- Two battery packs lie side by side in a drone's nose and need a seat that locates them and lifts out.
- Each pack is 72 mm wide, 200 mm long and 105 mm high, with its bottom edges rounded to 2 mm, and weighs 3.25 kg. Their centres are 72.2 mm apart.
- Datum: the middle of the pair, y pointing aft.
- Below are two cross frames, 6 mm thick, at y = -51 and y = 75.
- M4 threads stand at x = ±89, y = -45 and y = 75. The screws also hold two straps, 16 mm wide, that cross over the packs. The straps' legs stand 145 mm apart inside and hold the pair sideways.
- The frames leave 200 mm between their flanks at this level.
- Load: 5 g down in a hard landing, and 5 g fore and aft.
- Make 40 a year, as light as is sensible.

The straps hold the packs down, so this part only has to carry them and stop them sliding fore and aft. I use 1.5 mm 5052-H32 sheet, which folds without cracking: one laser-cut blank with a lip turned up at each end.

The lips stand 200.8 mm apart inside, 0.8 mm more than a pack, and reach 14 mm high. At 5 g one pack pushes with 160 N. Even at the top of the lip that gives 160 x 12.5 / 27 = 74 MPa at the fold, well under yield.

The plate is 144.2 mm wide, the width of the pair. Four ears widen it to 194 mm at the straps, so each screw clamps strap and tray together. Two windows, 48 x 60 mm, take out about 23 g. They lie midway between the frames, so the plate rests on both frames over its full width.

Two more windows at the front frame, 48 x 40 mm, would save another 15 g, but the lip's bending moment runs on through the plate to that frame. Beside such windows only 24.1 mm of width is left for each pack: 160 x 12.5 / 9.04 = 221 MPa, above the 193 MPa or so at which this sheet yields. The whole plate keeps the stress there at 74 MPa.

Past the nearer frame the moment fades, at worst evenly, to nothing at the other frame, 126 mm on. The two windows start 33 mm past either frame, which gives at most 221 x 93 / 126 = 163 MPa beside them. If they were 80 mm long and ended 13 mm from the rear frame, it could be 221 x 113 / 126 = 198 MPa, again above yield.

The model, in OpenSCAD:

```openscad
// Battery tray.

$fn = 96;

CLEAR_4 = 4.5;
FLOOR_T = 1.5;
PACK = [72, 200, 105];
PACK_X = 36.1;
PACK_Y = -270;
STRAP_YS = [-315, -195];
STRAP_W = 16;
STRAP_SCREW_X = 89;
STRAP_END = 97;
TRAY_LIP = 14;
SHEET_R = 1.5;
STRAP_FEET = [for (y = STRAP_YS, side = [1, -1]) [side * STRAP_SCREW_X, y]];
TRAY_W = 2 * PACK_X + PACK[0];
TRAY_L = PACK[1] + 0.8;
end = (TRAY_L + FLOOR_T) / 2;
eps = 0.01;

function arc(centre, r, from, to, steps = 24) =
    [for (i = [0 : steps])
        let (a = from + (to - from) * i / steps)
        centre + r * [cos(a), sin(a)]];

module rounded_rectangle(width, length, r) {
    offset(r) square([width - 2 * r, length - 2 * r], center = true);
}

// Sheet turned up at the end of the tray, with the brake's radius at the corner.
module bent_strip(width, thickness = FLOOR_T, radius = SHEET_R) {
    outer = end + thickness / 2;
    centre = [outer - thickness - radius, thickness + radius];
    rotate([90, 0, 90])
        linear_extrude(width, center = true)
            polygon(concat(
                [[end - 8, 0]],
                arc(centre, radius + thickness, -90, 0),
                [[outer, TRAY_LIP], [outer - thickness, TRAY_LIP]],
                arc(centre, radius, 0, -90),
                [[end - 8, thickness]]
            ));
}

module tray_plan(length) {
    difference() {
        union() {
            square([TRAY_W, length], center = true);
            for (y = STRAP_YS)
                translate([0, y - PACK_Y])
                    rounded_rectangle(2 * STRAP_END, STRAP_W + 4, 3);
        }
        for (foot = STRAP_FEET)
            translate([foot[0], foot[1] - PACK_Y])
                circle(d = CLEAR_4);
        // midway between the frames, where the lips bend the plate least
        for (side = [-1, 1])
            translate([side * (PACK_X - 2), 12])
                rounded_rectangle(48, 60, 8);
    }
}

module tray() {
    bent_strip(TRAY_W);
    mirror([0, 1, 0]) bent_strip(TRAY_W);
    linear_extrude(FLOOR_T) tray_plan(PACK[1] - 4);
}

tray();
```
